A small vacuum chuck carries wafers between a microscope and a loader. This arm holds the chuck out from its carriage and brings it the vacuum, 70 kPa below atmosphere.

Measure from the chuck's centre. The chuck is 27 mm in diameter, with a 2.2 mm air hole in the middle, an O-ring round it and three M2.5 threads on a 9 mm radius. Its underside is level with the carriage's underside. The carriage begins 25 mm behind the centre and has M3 threads 31 and 45.5 mm behind it, 8.75 mm to each side.

The tube's fitting has an M5 thread 3.5 mm long and points backward under the carriage. A fixed plate passes 9 mm below the carriage's underside. The loader's fork has a 30 mm gap and straddles the chuck, just above the arm. The wafer side may be pressed down with 5 N. It works in a clean room; make 100 a year.

The arm is a beam and an air duct in one, in a space 9 mm high. Chuck and carriage both sit on its top, so one milled face sets them level and seals the O-ring. I mill it from 6061-T6.

It is 27 mm wide, like the chuck, so a fork that comes in low still clears it by 1.5 mm each side. The front end is rounded to follow the chuck.

A 4.2 mm bore enters from the rear end and runs just past the chuck's centre, where a 2.2 mm hole from above meets it. That bore is also the core of the M5 thread, so the fitting closes the bore's one open end and no plug is needed.

The thickness is 8 mm. It leaves 1.9 mm of metal above and below the bore, and 1 mm of air over the fixed plate. The load matters little: the arm hangs from its screws, the nearer pair 31 mm behind the centre, and 5 N at 31 mm is 155 N·mm. All screws come from below in 3.5 mm counterbores, so no head stands out into that last millimetre.

The model, in CadQuery:

```python
"""Chuck arm."""

import math
import cadquery as cq

CLEAR = {2: 2.4, 2.5: 2.9, 3: 3.4, 4: 4.5}
COUNTERBORE = {2.5: 5.2, 3: 6, 4: 8}
CHUCK_D = 27
CHUCK_PORT = 2.2
CHUCK_SCREWS = [(9 * math.cos(math.radians(a)), 9 * math.sin(math.radians(a))) for a in (0, 120, 240)]
ARM_L, ARM_T, ARM_SINK, ARM_PORT = 50, 8, 3.5, 4.2
ARM_SCREWS = [(x, y) for x in (-45.5, -31) for y in (-8.75, 8.75)]

arm = (
    cq.Workplane("XY", origin=(-ARM_L, 0, -ARM_T))
    .box(ARM_L + CHUCK_D / 2, CHUCK_D, ARM_T, centered=(False, True, False))
    .edges("|Z and >X")
    .fillet(13.4)
)

for d, points in ((3, ARM_SCREWS), (2.5, CHUCK_SCREWS)):
    arm = (
        arm.faces("<Z")
        .workplane(origin=(0, 0, -ARM_T))
        .pushPoints(points)
        .cboreHole(CLEAR[d], COUNTERBORE[d], ARM_SINK)
    )

arm = arm.faces(">Z").workplane(origin=(0, 0, 0)).hole(CHUCK_PORT, ARM_T / 2)

# M5 port and air bore
arm = (
    arm.faces("<X")
    .workplane(origin=(-ARM_L, 0, -ARM_T / 2))
    .cboreHole(ARM_PORT, 5, 5, ARM_L + 1.5)
)

result = arm
```
